This part (300 a year) ends a robot's lower arm and houses its elbow drive. Distances run from the elbow axis and, along it, from the arm's mid-plane, front negative. The arm tube's 114 mm flange, 8 thick, seats 110 mm out on sixteen M5 on 104 mm and a 4 mm dowel; the reducer seats at +1, with a 90 mm pilot, twelve M4 on 102 mm and a 115 mm flange in front; an 85 mm stator lies from +37 to +50, 0.6 mm round a rotor on the reducer; and a brake carrier, 106 mm across, sits at +54 on an 88 mm pilot and four M4 at ±24 along and ±41 across the arm. A plate swings in front of -21, and a finger, 36 wide at radius 66 to 82, reaches +2 and strikes a 20 × 20 mm M6 buffer with 9 kN when its middle is 86 degrees rearward of the tube. Seven leads leave by an M32 gland; torque peaks at 137 N m. Two M5 earth screws hold their terminals on bare metal at +54, 62 mm out along the arm and 31 mm to either side. To zero the elbow, a 5 mm gauge pin goes through the head into the finger at radius 74, when the finger's middle is 63 degrees rearward of the tube.

A hollow body with a round hub that flows into a tube suits a sand casting round one core. A356 keeps the weight at the arm's end low.

The 0.6 mm air gap decides the machining. Reducer seat and stator seat both open to the front, so one set-up can bore them in line. The stator is bonded against an 82.5 mm lip.

Round the reducer the metal stays solid to +20, because the M4 threads go 13 mm deep from +1. The outer shell is about 8 mm thick.

The front is milled to -18, which leaves 3 mm to the swinging plate. A channel from radius 64.5 to 84.5, with its floor at +3.5, lets the finger pass with 1.5 mm to spare. A cast lug beside it carries the buffer.

The gland sits 76 mm from the axis on a flat 3.5 mm above the carrier's seat, where a spanner can take its hexagon.

The model, in CadQuery:

```python
"""Arm head. x runs from the elbow axis toward the arm tube, y along the axis with the front negative, and z across the arm, rearward."""

import math
import cadquery as cq

DROOP = 28  # forearm below level, degrees
LOWER_Y = 95
PLATE_Y, PLATE_T = 62, 12  # front face and thickness of the swinging plate; the face and LOWER_Y, the arm's mid-plane, are counted from the robot's mid-plane
PITCH = {2.5: 0.45, 3: 0.5, 4: 0.7, 5: 0.8, 6: 1, 8: 1.25, 10: 1.5, 14: 2}
TAP_DRILL = {3: 2.5, 4: 3.3, 5: 4.2, 6: 5, 8: 6.8, 10: 8.5}
LEAD = 0.5  # lead-in chamfer of seats and spigots
DRAFT = 1  # degrees, on cast faces along the pull
SLOPE = math.tan(math.radians(DRAFT))
ZERO_PIN = 5
ARM_GLAND_SIZE, ARM_GLAND_REACH = 32, 10
ELBOW_WAVE_BODY, ELBOW_WAVE_SEAT = 90, 21  # closed hollow unit, size 25
ELBOW_WAVE_SPOTS, ELBOW_WAVE_TAP = (102, 12, 15), (4, 13)  # pitch circle, count and start; size and depth
STATOR_Z = (57, 70)  # counted from the reducer's output face, which lies at -20
STATOR_SEAT, STATOR_LIP = 85.05, 82.5  # bonded against a shoulder
BRAKE_PILOT = (88, 2)
ELBOW_RANGE = (-32, 108)
OVERRUN = 1
FOLD_BUFFER_D, FOLD_BUFFER_HIGH, FOLD_BUFFER_STUD = 20, 20, 6
FOLD_BUFFER_R = 76
FINGER_TURN = 115
FINGER_WIDE = 36
ELBOW_ZERO_R, ELBOW_ZERO_AT = 74, -10  # the finger's pin hole stands over one in the head at this angle of the elbow
COLLAR_OUTER, COLLAR_SEAT, COLLAR_DEEP, COLLAR_BORE = 120, 114, 8, 90
COLLAR_SPOTS, COLLAR_TAP = (104, 16, 11.25), (5, 10)  # pitch circle, count and start; size and depth
COLLAR_DOWEL_SEAT = 3.98
COLLAR_REAM = 8
WALL = 8
HEAD_HUB = 64
HEAD_FACE = 118
FLARE, FULL = 90, 5  # length over which a hub flows into its collar; fullness of the hub's section
COVER_Y = 54
COVER_R = 53
COVER_SCREWS = [(x, z) for x in (-24, 24) for z in (-41, 41)]
ELBOW_OUTPUT = PLATE_Y + PLATE_T + 1
HEAD_FRONT, HEAD_LEDGE, HEAD_RECESS, HEAD_WALL = -18, 88, 59, 20
HEAD_DRIVE = ELBOW_OUTPUT - LOWER_Y
HEAD_SEAT = HEAD_DRIVE + ELBOW_WAVE_SEAT
HEAD_COVER_WALL, HEAD_GLAND, HEAD_SPOT, HEAD_EAR = 17, 76, 43, (16, 12)
HEAD_SPOT_RISE = 3.5  # the gland's seat lies so far above the brake carrier's, so that a spanner takes its hexagon
CHANNEL_R, CHANNEL_FLOOR, CHANNEL_SPAN, CHANNEL_CUTTER = (64.5, 84.5), 3.5, 88, 16  # milled, for the forearm's finger
HEAD_LUG, HEAD_LUG_BACK = [(-12, 50), (-27.5, 70, 10), (-28, 89, 2), (-43, 89, 8), (-54, 28)], 22  # as cast; it carries the buffer that ends the elbow's folding
HEAD_EARTHS, EARTH_FLAT, EARTH_BOSS = [(62, -31), (62, 31)], (14, 24), (18, 12)  # two studs on the far side, on bare flats


def outline(points):
    """A face through (u, v) corners; a third number rounds that corner."""
    corners = [p[:2] for p in points]
    sketch = cq.Sketch().polygon(corners + corners[:1])
    for u, v, radius in [p for p in points if len(p) > 2]:
        sketch = sketch.vertices(cq.selectors.NearestToPointSelector((u, v, 0))).fillet(radius).reset()
    return sketch


def turned(points, plane):
    """Revolves a half section of (radius, height) corners about the plane's normal."""
    section = cq.Plane(plane.origin, plane.xDir, plane.yDir * -1)
    return cq.Workplane(section).placeSketch(outline(points)).revolve(360, (0, 0, 0), (0, 1, 0))


def prism(points, plane, amount, both=False):
    start = -amount if both else 0
    return cq.Workplane(plane).workplane(offset=start).placeSketch(outline(points)).extrude(amount - start)


def facing(origin, normal, x=None):
    """A machined face: its normal points out of the metal."""
    return cq.Plane(origin, x or ((0, 1, 0) if normal[0] else (1, 0, 0)), normal)


def raised(plane, height):
    return cq.Plane(plane.origin + plane.zDir * height, plane.xDir, plane.zDir)


def polar(radius, degrees):
    return radius * math.cos(math.radians(degrees)), radius * math.sin(math.radians(degrees))


def spots(pcd, count, start):
    return [polar(pcd / 2, start + 360 * k / count) for k in range(count)]


def swung(degrees, points):
    """Corners that are given along a ray at this angle and to its left."""
    c, s = polar(1, degrees)
    return [(u * c - v * s, u * s + v * c, *more) for u, v, *more in points]


def drill(plane, points, diameter, depth):
    return cq.Workplane(plane).pushPoints(points).circle(diameter / 2).extrude(-depth)


def tap(plane, points, size, depth):
    """Blind threads, drilled two pitches deeper."""
    return drill(plane, points, size, depth).union(drill(plane, points, TAP_DRILL[size], depth + 2 * PITCH[size]))


def cut(floor, ends, wide, high):
    """What an end mill takes between two points, from its floor upward."""
    (u0, v0), (u1, v1) = ends
    long, angle = math.hypot(u1 - u0, v1 - v0), math.degrees(math.atan2(v1 - v0, u1 - u0))
    return (
        cq.Workplane(floor)
        .pushPoints([((u0 + u1) / 2, (v0 + v1) / 2)])
        .slot2D(long + wide, wide, angle)
        .extrude(high)
    )


def seat(plane, diameter, depth):
    """A fitted bore with its lead-in."""
    r = diameter / 2
    return turned([(0, 0), (r + LEAD, 0), (r, -LEAD), (r, -depth), (0, -depth)], plane)


def ridged(x0, x1, half, radius):
    """A plan with round corners whose ends fall away from the parting by the draft."""
    return [(x0, -half, radius), (x1, -half, radius), (x1 + SLOPE * half, 0), (x1, half, radius), (x0, half, radius), (x0 - SLOPE * half, 0)]


def hub_section(x, half_y, half_z, full):
    """The two halves of a section across x: an ellipse at full = 2, nearly square at 6."""
    turns = [k * math.pi / 400 for k in range(401)]
    edges = []
    for side in (1, -1):
        fine = [cq.Vector(x, half_y * math.copysign(abs(math.cos(t)) ** (2 / full), math.cos(t)), side * half_z * round(math.sin(t), 12) ** (2 / full)) for t in turns]
        run = [0]
        for a, b in zip(fine, fine[1:]):
            run.append(run[-1] + (b - a).Length)
        points = [fine[0]]
        for k in range(1, 16):
            s = run[-1] * k / 16
            i = max(j for j, length in enumerate(run) if length <= s)
            points.append(fine[i] + (fine[i + 1] - fine[i]) * ((s - run[i]) / (run[i + 1] - run[i])))
        points.append(fine[-1])
        ways = [cq.Vector(0, 0, way * side * run[-1] / 16) for way in (1, -1)]
        edges.append(cq.Edge.makeSpline(points, tangents=ways, parameters=[float(k) for k in range(17)], scale=False))
    return edges


def flared(hub, collar, length):
    """A round hub about y that flows into a tube along x."""
    ease = lambda t: (1 + math.cos(math.pi * min(t, 1))) / 2
    rows = [length * k / 12 for k in range(13)]
    neck = cq.Solid.makeLoft([
        cq.Wire.assembleEdges(hub_section(x, collar, collar + (hub - collar) * ease(x / FLARE), 2 + (FULL - 2) * ease(x / length)))
        for x in rows
    ])
    axis = cq.Edge.makeLine(cq.Vector(0, -collar, 0), cq.Vector(0, collar, 0))
    half = cq.Face.makeFromWires(cq.Wire.assembleEdges([hub_section(0, collar, hub, FULL)[0], axis]))
    back = cq.Solid.revolve(half, 180, cq.Vector(0, 0, 0), cq.Vector(0, -1, 0))
    return cq.Workplane(obj=neck).union(cq.Workplane(obj=back))


BACK = facing((0, 0, 0), (0, 1, 0))  # heights along +y
ALONG = facing((0, 0, 0), (1, 0, 0))  # heights along +x


def collar_seat(body, face):
    """Recess, threads and dowel hole for the arm tube's flange."""
    floor = raised(ALONG, face - COLLAR_DEEP)
    return (
        body.cut(seat(raised(ALONG, face), COLLAR_SEAT, COLLAR_DEEP))
        .cut(tap(floor, spots(*COLLAR_SPOTS), *COLLAR_TAP))
        .cut(drill(floor, [(COLLAR_SPOTS[0] / 2, 0)], COLLAR_DOWEL_SEAT, COLLAR_REAM))
    )


COVER_FACE = raised(BACK, COVER_Y)
HEAD_SPOT_FACE = raised(COVER_FACE, HEAD_SPOT_RISE)
HEAD_ZERO = polar(ELBOW_ZERO_R, FINGER_TURN + DROOP - 90 - ELBOW_ZERO_AT)
FOLD_STOP, FOLD_REACH = FINGER_TURN + DROOP - 90 - ELBOW_RANGE[0] + OVERRUN, FINGER_WIDE / 2 + FOLD_BUFFER_HIGH
(FOLD_X, FOLD_Z), (FOLD_U, FOLD_W) = swung(FOLD_STOP, [(FOLD_BUFFER_R, FOLD_REACH), (0, -1)])
FOLD_SEAT = facing((FOLD_X, CHANNEL_FLOOR - FOLD_BUFFER_D / 2 - 1, FOLD_Z), (FOLD_U, 0, FOLD_W))
FOLD_CUT = swung(FOLD_STOP, [(u, FOLD_REACH - CHANNEL_CUTTER / 2) for u in (105, FOLD_BUFFER_R - FOLD_BUFFER_D / 2)])
CHANNEL = facing((0, CHANNEL_FLOOR, 0), (0, -1, 0))
EARTH_CUTS = [[(x, z), (x + EARTH_FLAT[1], z)] for x, z in HEAD_EARTHS]


def arm_room(hub, face, solid, wall):
    """The cored room; solid is the half section that stays round the reducer, wall the thickness that stays under the brake carrier."""
    return (
        flared(hub - WALL, COLLAR_OUTER / 2 - WALL, face - 26)
        .cut(turned(solid, BACK))
        .cut(turned([(0, COVER_Y - wall), (COVER_R + 2, COVER_Y - wall), (COVER_R + 14, COVER_Y + 2), (0, COVER_Y + 2)], BACK))
        .union(cq.Workplane(raised(ALONG, face - 30)).circle(COLLAR_BORE / 2).extrude(35))
    )


def cover_seat(body, way, wall):
    return (
        body.cut(drill(raised(COVER_FACE, 10), [(0, 0)], 2 * COVER_R + 1, 10))
        .cut(drill(COVER_FACE, [(0, 0)], way, wall + 1))
        .cut(drill(COVER_FACE, COVER_SCREWS, 4, wall + 1))
    )


def head_room():
    room = (
        arm_room(HEAD_HUB, HEAD_FACE, [(0, -65), (HEAD_RECESS + WALL, -65), (HEAD_RECESS + WALL, HEAD_WALL, 8), (0, HEAD_WALL)], HEAD_COVER_WALL)
        .cut(prism([(0, -65), (HEAD_LEDGE + WALL - 1, -65), (HEAD_LEDGE + WALL - 1, HEAD_FRONT + WALL, 10), (0, HEAD_FRONT + WALL)], "XY", 70, both=True))
        .cut(turned([(0, -65), (CHANNEL_R[1] + WALL - 1, -65), (CHANNEL_R[1] + WALL - 1, CHANNEL_FLOOR + WALL - 1, 10), (0, CHANNEL_FLOOR + WALL - 1)], BACK))
        .cut(drill(COVER_FACE, [(HEAD_GLAND, 0)], HEAD_SPOT + 5, ARM_GLAND_REACH))  # boss of the gland
    )
    for ends in EARTH_CUTS:
        room = room.cut(cut(raised(COVER_FACE, -EARTH_BOSS[1]), ends, EARTH_BOSS[0], EARTH_BOSS[1] + 5))
    return room


def standing(points, front, back):
    """A lug on the head's rear side, between two drafted faces."""
    lug = prism(points, cq.Plane.named("XZ", (0, front - 5, 0)), front - back - 10)
    return lug.intersect(prism(ridged(front, back, 100, 0.1), "YZ", HEAD_FACE, both=True))


def head_lugs():
    """The ear for the elbow's zero pin, which goes on into the finger, and the lug of the buffer."""
    (wide, thick), (x, z) = HEAD_EAR, HEAD_ZERO
    ear = [(x - wide, z - 20), (x + wide, z - 20), (x + wide / 2, z + 7, 4), (x - wide / 2, z + 7, 4)]
    return [standing(ear, CHANNEL_FLOOR - 3, CHANNEL_FLOOR + thick), standing(HEAD_LUG, HEAD_FRONT - 4, HEAD_LUG_BACK)]


def finger_channel():
    """An arc-shaped slot with round ends about the elbow axis."""
    inner, outer = CHANNEL_R
    middle, half = (inner + outer) / 2, (outer - inner) / 2
    (first,), (last,) = swung(-CHANNEL_SPAN, [(middle, -half)]), swung(CHANNEL_SPAN, [(middle, half)])
    return (
        cq.Workplane(CHANNEL)
        .moveTo(*polar(outer, -CHANNEL_SPAN))
        .threePointArc((outer, 0), polar(outer, CHANNEL_SPAN))
        .threePointArc(last, polar(inner, CHANNEL_SPAN))
        .threePointArc((inner, 0), polar(inner, -CHANNEL_SPAN))
        .threePointArc(first, polar(outer, -CHANNEL_SPAN))
        .close()
        .extrude(30)
    )


HEAD_CLEARANCE = [(-80, -70), (HEAD_LEDGE, -70), (HEAD_LEDGE, HEAD_FRONT, 4), (-80, HEAD_FRONT)]  # for the elbow plate
HEAD_MOUNT = facing((0, HEAD_SEAT, 0), (0, -1, 0))
STATOR_MOUTH = facing((0, COVER_Y - HEAD_COVER_WALL, 0), (0, -1, 0))


def make_arm_head():
    head = flared(HEAD_HUB, COLLAR_OUTER / 2, HEAD_FACE)
    for lug in head_lugs():
        head = head.union(lug)
    head = (
        head.cut(prism(HEAD_CLEARANCE, "XY", 95, both=True))
        .cut(head_room())
        .cut(drill(raised(HEAD_MOUNT, 30), [(0, 0)], 2 * HEAD_RECESS, 30))
        .cut(seat(HEAD_MOUNT, ELBOW_WAVE_BODY, HEAD_WALL - HEAD_SEAT + 1))
        .cut(tap(HEAD_MOUNT, spots(*ELBOW_WAVE_SPOTS), *ELBOW_WAVE_TAP))
        .cut(seat(STATOR_MOUTH, STATOR_SEAT, STATOR_Z[1] - STATOR_Z[0]))
        .cut(finger_channel())
        .cut(cut(CHANNEL, FOLD_CUT, CHANNEL_CUTTER, 30))
        .cut(drill(FOLD_SEAT, [(0, 0)], FOLD_BUFFER_STUD, 20))
        .cut(drill(CHANNEL, [HEAD_ZERO], ZERO_PIN, HEAD_EAR[1] + 1))
    )
    head = (
        cover_seat(head, STATOR_LIP, HEAD_COVER_WALL)
        .cut(seat(COVER_FACE, *BRAKE_PILOT))
        .cut(drill(raised(HEAD_SPOT_FACE, 10), [(HEAD_GLAND, 0)], HEAD_SPOT, 10))
        .cut(drill(HEAD_SPOT_FACE, [(HEAD_GLAND, 0)], ARM_GLAND_SIZE, HEAD_SPOT_RISE + ARM_GLAND_REACH + 1))
    )
    for ends in EARTH_CUTS:
        head = head.cut(cut(COVER_FACE, ends, EARTH_FLAT[0], 10))
    head = head.cut(drill(COVER_FACE, HEAD_EARTHS, 5, EARTH_BOSS[1] + 1))
    return collar_seat(head, HEAD_FACE)


result = make_arm_head()
```
